This is the housing of a three-way stopcock that joins a filter cup above either to a vacuum header below or, after a quarter turn, to a side vent. Taking the crossing of plug axis and vertical axis as datum, the header is a steel tube of 32 × 2 mm with a 15 mm hole, its axis 32 mm below; the cup has a G1/4 thread 20 mm deep, and its foot lies 15 mm above over a 14 × 2.5 mm O-ring to be squeezed 20%; the PTFE plug has a 1:5 taper, 13.4 mm at the datum and wider to the front, with 4.2 mm passages, and its 16 mm washer bears 11 mm behind; the vent nipple, with a 4.9 × 1.2 mm spigot and 2.5 mm bore, stands 11 mm to the right. A 66 N pull seats the plug, the cup is tightened to 6 N m, and 4,500 a year must hold 85 kPa of vacuum and take ethanol and steam at 121 °C.

Neighbours meet here from five sides, so I start from 22 mm square bar in 316 stainless. Its flats give the plug's washer and the vent nipple their faces, and the neck and threaded stub are turned on its ends.

- **Header side:** the neck is 19 mm outside and 15 mm inside. Its 2 mm wall equals the tube's, which suits the weld, and a 16 mm radius saddle sets height and direction.
- **Seat:** the taper runs from 11.2 to 15.6 mm over the 22 mm width. It is bored after welding, since the heat would distort a finished seat.
- **Ports:** at the 13.4 mm seat a 4.2 mm port spans 2 × asin(2.1 / 6.7) = 37°. Ports 90° apart therefore have closed wall between them, and the plug shuts one before it opens the next.
- **Cup side:** a collar 14.6 mm across and 2 mm high centres the O-ring. The cup lands on it, so the 2.5 mm cord is squeezed to 2 mm and no further.

The part in FreeCAD (millimetres):

```python
"""Valve body."""

from math import radians, tan

import FreeCAD as App
import Part
from FreeCAD import Vector

HEADER_D, HEADER_WALL, HEADER_Z = 32, 2, 30
G_D = 13.16
G_RELIEF_D = 11.2
G_RELIEF_L = 3
G_STUB = 17
STOP_D = 14.6
STOP_H = 2
VALVE_Z, BODY_W, BODY_H, BODY_FACE, BODY_CHAMFER = 62, 22, 26, 19, 30
BRANCH_D, BRANCH_TOP, BRANCH_END = BODY_FACE - 2 * HEADER_WALL, -14.5, -20  # the body's hollow neck is saddled to the tube and welded through
PORT_D, VENT_D, TAPER, SEAT_D = 4.2, 2.5, 1 / 5, 13.4  # all three ports are shut from 37 to 53 degrees
NIPPLE_SEAT_D, NIPPLE_SEAT_L = 5, 1.2


def outline(points):
    """A closed face through the corners."""
    corners = [Vector(x, 0, z) for x, z in points]
    return Part.Face(Part.makePolygon(corners + corners[:1]))


def flipped(points):
    """The same corners on the other side of the first axis, in the opposite order."""
    return [(a, -b) for a, b in reversed(points)]


def stub(shoulder):
    """A G1/4 stub below a shoulder, from its tip: chamfer, thread, relief."""
    r, tip, relief = G_D / 2, shoulder - G_STUB, shoulder - G_RELIEF_L
    return [(r - 1, tip), (r, tip + 1), (r, relief), (G_RELIEF_D / 2, relief), (G_RELIEF_D / 2, shoulder)]


def seat_r(z):
    """Radius of the stopcock's taper."""
    return (SEAT_D + TAPER * z) / 2


BODY_CORNER, BODY_TOP, INLET_D = 16, BODY_H / 2 + STOP_H + G_STUB, 9
BODY_CONE = [(BODY_FACE / 2, -BODY_H / 2), (BODY_CORNER, -BODY_H / 2 + (BODY_CORNER - BODY_FACE / 2) * tan(radians(BODY_CHAMFER)))]
BODY_NECK = [(BODY_FACE / 2, BRANCH_END), *BODY_CONE]
BODY_STUB = flipped([*stub(-BODY_H / 2 - STOP_H), (STOP_D / 2, -BODY_H / 2 - STOP_H), (STOP_D / 2, -BODY_H / 2), *BODY_CONE])
BODY_BORE = [(INLET_D / 2, BODY_TOP), (PORT_D / 2, BODY_TOP - (INLET_D - PORT_D) / 2), (PORT_D / 2, BRANCH_TOP + (BRANCH_D - PORT_D) / 2 * tan(radians(20))),
             (BRANCH_D / 2, BRANCH_TOP), (BRANCH_D / 2, BRANCH_END)]

half = BODY_W / 2
body = outline([*BODY_NECK, *BODY_STUB, *BODY_BORE]).revolve(Vector(0, 0, 0), Vector(0, 0, 1), 360)
body = body.common(Part.makeBox(BODY_W, BODY_W, 2 * BODY_TOP, Vector(-half, -half, -BODY_TOP)))
body = body.cut(Part.makeCone(seat_r(-half), seat_r(half), BODY_W, Vector(0, half, 0), Vector(0, -1, 0)))
body = body.cut(Part.makeCylinder(VENT_D / 2, half, Vector(half, 0, 0), Vector(-1, 0, 0)))
body = body.cut(Part.makeCylinder(NIPPLE_SEAT_D / 2, NIPPLE_SEAT_L, Vector(half, 0, 0), Vector(-1, 0, 0)))
# the saddle sets its height and turns it to the front
body = body.cut(Part.makeCylinder(HEADER_D / 2, BODY_W, Vector(-half, 0, HEADER_Z - VALVE_Z), Vector(1, 0, 0)))

result = body.removeSplitter()
Part.show(result)
```
